This shell houses a robot's wrist camera between a front bezel and a cast rear. On the lens axis, with z = 0 at the camera's front and x away from the arm, the bezel ends at z = 7 mm on an oval 52.4 × 63.4 mm, whose two corners beyond x = −13.5 and y = ±17.3 are cut away for a key, and the casting begins at z = 67.1 mm on one of 58.7 × 68 mm. The casting has M3 threads at (−19.5, ±22.5), reached by a key from the front, and 2 mm dowels at (−15, ±25.5). The camera module is a 22 × 36 × 22 mm block with a 16 mm lens barrel, 6.5 mm long, whose front lies at z = 3, and M2 threads at (0, ±15). A lamp board lies in front, its lead at x = 15.5. The bezel's 2.2 mm tapping screws enter at (17.5, ±19.6) and (−20.3, ±13). IP54; 600 a year.

PC-ABS takes knocks and paint, and moulding gives the oval shape, bosses and grooves in one shot. The walls grow from 2 mm at the floor to 3 mm at the rear. The outside grows toward the rear, so the shell leaves the cavity freely, and the rear is open for the core.

A 2.5 mm floor at the front carries the module: 9.5 − 6.5 puts the lens at z = 3. It has holes for the barrel, the M2 screws and the lamps' lead, and bosses for the bezel's screws.

Two corner grooves let a straight key reach the M3 screws. They stop at z = 61, 6.1 mm short of the casting. Left solid, that would be a lump of about 16 × 17 × 6.1 mm in each corner, among walls of 2 to 3 mm: it would sink and pull the rear rim out of flat. So both corners are cored from the rear, down to 2 mm under the groove's end. Only a boss stays, with 2 mm round the screw hole and at least 1.6 mm round the dowel hole; it takes the screw's force to the casting. It runs into the outer wall, since a gap there would be under 1 mm wide, too thin for the core's steel. Between dowel hole and outside the plastic is still 5 mm thick and may sink a little; 0.1 mm would leave the foam 0.3 mm of its 1.2 − 0.8 = 0.4 mm squeeze. The grooves widen toward the front, the way the cavity draws.

Two round dowel holes, 2.04 mm wide and 51 mm apart, would give the dowels 0.04 mm of play, while a moulding holds such a distance to about ±0.1 mm. So one hole is a slot of 2.04 × 2.4 mm, long in y.

A rebate 0.8 mm deep at the rear takes a foam seal. The 1 mm rim outside it bears on the casting, so the screws can't crush the foam. The foam lies from 1.2 to 3 mm inside the outline. A 2 mm wall would carry only 0.8 mm of its 1.8 mm width; the rest would hang over the opening, and the seam couldn't be trusted to keep IP54. So the wall thickens from 2 mm at the floor to 3 mm at the rear, and carries the foam's whole width. The inside still widens toward the rear, so the core comes out.

The model, in CadQuery:

```python
"""Camera body."""

import math
import cadquery as cq

SMALL = dict(out=54.5)
END_BODY = 43.9
LENS_REACH = 165.5
CAMERA_SEAM = LENS_REACH - SMALL["out"] - END_BODY
BEZEL = 7
CAMERA_ROWS = [(0, 26, 25.3, 31.3), (BEZEL, 26.4, 26, 31.7), (37, 27.9, 28.4, 33.1), (CAMERA_SEAM, 29, 29.7, 34)]
CAMERA_FULLNESS = 3
CAMERA_WALL = 2
GASKET = dict(deep=0.8, outer=1.2, inner=3, play=0.2)  # foam in both seams of the camera, measured in from its outside
BODY_WALLS = (CAMERA_WALL, 2.7, GASKET["inner"])  # at the camera's rows from the bezel on; at the rear the wall carries the foam's whole width
GROOVE = dict(x=-14, y=17.8, corner=6, end=61, screw=(-19.5, 22.5))
CAMERA_DOWELS = dict(d=2, long=8, at=[(-15, 25.5), (-15, -25.5)], slot=2.4)  # across the rear seam; the second sits in a slot of that length
CORNER_BOSSES = [(4.3, -19.9, 22.9), (3.3, -15.5, 25.8)]  # (radius, x, y) round a screw and a dowel, set outward so that they run into the wall
FACE_SCREWS = [(x, s * y) for x, y in ((17.5, 19.6), (-20.3, 13)) for s in (1, -1)]
LIGHT_BOARD = dict(holes=15, lead=15.5)
CLEAR = {2: 2.4, 3: 3.4}


def on_circle(r, angle, z=0):
    return (r * math.cos(math.radians(angle)), r * math.sin(math.radians(angle)), z)


def camera_ring(row, inset=0):
    """One section of the camera: a full oval round the lens axis."""
    z, near, far, half = row
    points = []
    for x, y, _ in (on_circle(1, 180 + 11.25 * k) for k in range(32)):
        k = (abs(x) ** CAMERA_FULLNESS + abs(y) ** CAMERA_FULLNESS) ** (-1 / CAMERA_FULLNESS)
        points.append(cq.Vector((far - near) / 2 + ((far + near) / 2 - inset) * k * x, (half - inset) * k * y, z))
    return cq.Wire.assembleEdges([cq.Edge.makeSpline(points, periodic=True, parameters=list(range(33)))])


def camera_loft(rows, insets):
    return cq.Workplane(obj=cq.Solid.makeLoft([camera_ring(row, inset) for row, inset in zip(rows, insets)]))


def slab(front):
    return cq.Workplane(origin=(0, 0, front)).box(200, 200, 100, centered=(True, True, False))


def grooves(z0, z1, grown=0):
    """The two corner grooves that let a key reach the camera's screws; they open a little toward the face."""
    sections = []
    for z in (z0, z1):
        more = grown + 0.01 * (GROOVE["end"] - z)
        section = cq.Sketch().rect(30 + 2 * more, 30 + 2 * more).vertices().fillet(GROOVE["corner"] + more)
        sections.append(section.moved(cq.Location(cq.Vector(GROOVE["x"] - 15, GROOVE["y"] + 15, z))))
    return cq.Workplane().placeSketch(*sections).loft(ruled=True).mirror("XZ", union=True)


def gasket_groove():
    """The rim that is left outside it takes the screws' force."""
    row = (CAMERA_SEAM - GASKET["deep"], *CAMERA_ROWS[-1][1:])
    outer = camera_ring(row, GASKET["outer"] - GASKET["play"])
    inner = camera_ring(row, GASKET["inner"] + GASKET["play"])
    return cq.Workplane(obj=cq.Solid.extrudeLinear(outer, [inner], cq.Vector(0, 0, 2)))


def body_hollow(front):
    """The room inside the body, open to the rear. Behind the grooves' ends only the bosses round screws and dowels are left."""
    room = camera_loft(CAMERA_ROWS[1:], BODY_WALLS).intersect(slab(front))
    room = room.cut(grooves(-1, GROOVE["end"] + CAMERA_WALL, CAMERA_WALL))
    for r, x, y in CORNER_BOSSES:
        room = room.cut(cq.Workplane(origin=(0, 0, GROOVE["end"])).pushPoints([(x, y), (x, -y)]).circle(r).extrude(20))
    return room


floor = BEZEL + 2.5
at_floor = cq.Workplane(origin=(0, 0, floor))
at_seam = cq.Workplane(origin=(0, 0, CAMERA_SEAM))

hollow = body_hollow(floor).cut(at_floor.pushPoints(FACE_SCREWS).circle(2.6).extrude(3, both=True))  # bosses for the bezel's screws

body = (
    camera_loft(CAMERA_ROWS, [0] * len(CAMERA_ROWS))
    .intersect(slab(BEZEL))
    .cut(grooves(-1, GROOVE["end"]))
    .cut(gasket_groove())
    .cut(hollow)
    .cut(at_floor.pushPoints(FACE_SCREWS).circle(0.85).extrude(4, both=True))
    .cut(at_floor.circle(8.5).extrude(3, both=True))
    .cut(at_floor.pushPoints([(0, LIGHT_BOARD["holes"]), (0, -LIGHT_BOARD["holes"])]).circle(CLEAR[2] / 2).extrude(3, both=True))
    .cut(at_floor.pushPoints([(LIGHT_BOARD["lead"], 0)]).rect(6, 8).extrude(3, both=True))
    .cut(
        cq.Workplane(origin=(0, 0, GROOVE["end"] + 3))
        .pushPoints([(GROOVE["screw"][0], side * GROOVE["screw"][1]) for side in (1, -1)])
        .circle(CLEAR[3] / 2)
        .extrude(4, both=True)
    )
    .cut(
        at_seam.pushPoints([CAMERA_DOWELS["at"][0]])
        .circle(CAMERA_DOWELS["d"] / 2 + 0.02)
        .extrude(CAMERA_DOWELS["long"] / 2 + 0.2, both=True)
    )
    .cut(
        at_seam.pushPoints([CAMERA_DOWELS["at"][1]])
        .slot2D(CAMERA_DOWELS["slot"], CAMERA_DOWELS["d"] + 0.04, 90)  # takes up the moulding's spread between the dowels
        .extrude(CAMERA_DOWELS["long"] / 2 + 0.2, both=True)
    )
)

result = body
```
